Needed: 300,000 a year of the middle gear in a throttle's two-stage drive. Heights are from the lower of the two faces it runs between.

- Fixed steel pin, 5 mm; the faces are 15 mm apart.
- Motor pinion: 12 teeth, module 0.8, shift +0.3, 25.6 mm from the pin, heights 7.5 to 15.5 mm.
- Driven sector: 14 teeth of a full circle's 50, module 1, shift −0.3, 31 mm from the pin, heights 2.3 to 8.3 mm.
- A magnet cup, 18 mm across, stands on the sector's axis up to 11.6 mm.
- Motor torque: 0.15 N m at stall, either way. The sector must be able to drive the motor backward.
- −40 to 140 °C, damp, greased once.

The centre distances settle the teeth: 52 at module 0.8 for the wheel, 12 at module 1 for the small pinion. The pinion's +0.3 shift avoids undercut at 12 teeth, and the wheel's −0.3 matches its mate. The wheel's tips pass 0.6 mm from the magnet cup.

Stall puts 0.15 × 52/12 / 0.006 = 108 N on the small teeth. I mould both gears in one piece in PPS-GF40, which hardly swells in damp. Heat takes over half of its strength: of some 190 MPa, about 80 are left at 140 °C. With the whole push at one tooth's tip, 6 mm of width in mesh and a Lewis factor of 0.27, the root sees 108 / (6 × 1 × 0.27) = 67 MPa. So the teeth stand a stall in full heat, with little to spare. The teeth are thinned for 0.2 mm of backlash in each mesh.

The wheel is 5 mm wide, inside the motor pinion's length. Its web is 2.2 mm, its rim about 2 mm and its boss about 2.4 mm, so it cools evenly and stays round. The small pinion is 8 mm long, with 0.5 degrees of draft to leave the mould.

The bore is 5.1 mm and 14.5 mm long. That leaves 0.5 mm of end play and a long bearing against tilt.

CAD program (FreeCAD, mm):

```python
"""Intermediate gear. z = 0 is the face between its pinion and its wheel, 9 mm above the lower face that it runs on.
WHEEL_Z, PIN_BOSS and PIN_CAP are heights from the axis of the throttle's bore; PIN_BOSS is that lower face."""

from math import acos, asin, cos, pi, radians, sin, sqrt, tan

import FreeCAD as App
import Part
from FreeCAD import Vector

WHEEL = (0.8, 52, -0.3)
SMALL = (1, 12, 0.3)
BACKLASH = 0.2
WHEEL_Z = 62
WHEEL_H = 5
SMALL_H = 8
PIN_D = 5
PIN_BOSS = 53
PIN_CAP = 68
WHEEL_ENDS = PIN_BOSS - WHEEL_Z, PIN_CAP - WHEEL_Z - 0.5


def slope(angle):
    return tan(radians(angle))


def polar(radius, angle):
    return Vector(radius * cos(angle), radius * sin(angle), 0)


def gear(module, teeth, shift, inset=0):
    """The outline of an involute spur gear with a tooth on +x, drawn in by the inset all round."""
    pitch = module * teeth / 2
    base, root, tip = pitch * cos(radians(20)), pitch + module * (shift - 1.25), pitch + module * (shift + 1)
    involute = lambda r: tan(acos(base / r)) - acos(base / r)
    half = (module * (pi / 2 + 2 * shift * slope(20)) - BACKLASH / 2) / (2 * pitch) + involute(pitch)
    foot = max(base, root + 0.35 * module)
    flank = [polar(r, half - involute(r)) for r in (foot, (foot + tip) / 2, tip)]

    # the flank's arc, and the radial line below it
    arc = Part.Arc(*flank).toShape().Curve
    centre, bow = arc.Center, arc.Radius - inset
    angle = half - involute(foot)
    along, out = polar(1, angle), polar(1, angle + pi / 2)
    foot_u = centre.dot(along) + sqrt(bow**2 - (centre.dot(out) + inset) ** 2)
    tip_x = flank[2].x - inset

    # the fillet at the root
    fillet = 0.25 * module
    root_angle = angle + asin(fillet / (root + fillet))
    corner = polar(root + fillet, root_angle)

    # one side of a tooth, from the root to the tip
    side = [
        polar(root - inset, root_angle),
        corner - (polar(1, root_angle) + out).normalize() * (fillet + inset),
        corner - out * (fillet + inset),
        along * foot_u - out * inset,
        centre + (flank[1] - centre).normalize() * bow,
        Vector(tip_x, centre.y + sqrt(bow**2 - (tip_x - centre.x) ** 2), 0),
    ]
    p = [Vector(v.x, -v.y, 0) for v in side] + side[::-1]
    tooth = [
        Part.Arc(*p[0:3]).toShape(),
        Part.LineSegment(*p[2:4]).toShape(),
        Part.Arc(*p[3:6]).toShape(),
        Part.LineSegment(*p[5:7]).toShape(),
        Part.Arc(*p[6:9]).toShape(),
        Part.LineSegment(*p[8:10]).toShape(),
        Part.Arc(*p[9:12]).toShape(),
        Part.Arc(
            p[11], polar(root - inset, pi / teeth), polar(root - inset, 2 * pi / teeth - root_angle)
        ).toShape(),
    ]
    return Part.Wire(
        [
            edge.rotated(Vector(0, 0, 0), Vector(0, 0, 1), n * 360 / teeth)
            for n in range(teeth)
            for edge in tooth
        ]
    )


def cylinder(d, start, end):
    """A boss or a hole along z."""
    return Part.makeCylinder(d / 2, end - start, Vector(0, 0, start))


profile = [(4.9, WHEEL_H), (5.1, 2.2), (17.3, 2.2), (17.5, WHEEL_H)]
outline = Part.makePolygon([Vector(x, 0, z) for x, z in profile + profile[:1]])
recess = Part.Face(outline).revolve(Vector(0, 0, 0), Vector(0, 0, 1), 360)
floor = min(recess.Faces, key=lambda face: face.CenterOfMass.z)
recess = recess.makeFillet(0.6, floor.Edges)

# the pinion narrows by 0.5 degrees away from the wheel
pinion = Part.makeLoft(
    [
        gear(*SMALL, inset=SMALL_H * slope(0.5)).translated(Vector(0, 0, -SMALL_H)),
        gear(*SMALL),
    ],
    True,
    True,
).rotated(Vector(0, 0, 0), Vector(0, 0, 1), 180 / SMALL[1])

wheel = (
    Part.Face(gear(*WHEEL))
    .extrude(Vector(0, 0, WHEEL_H))
    .cut(recess)
    .fuse(pinion)
    .fuse(cylinder(9, *WHEEL_ENDS))
    .cut(cylinder(PIN_D + 0.1, *WHEEL_ENDS))
)

result = wheel
Part.show(result)
```
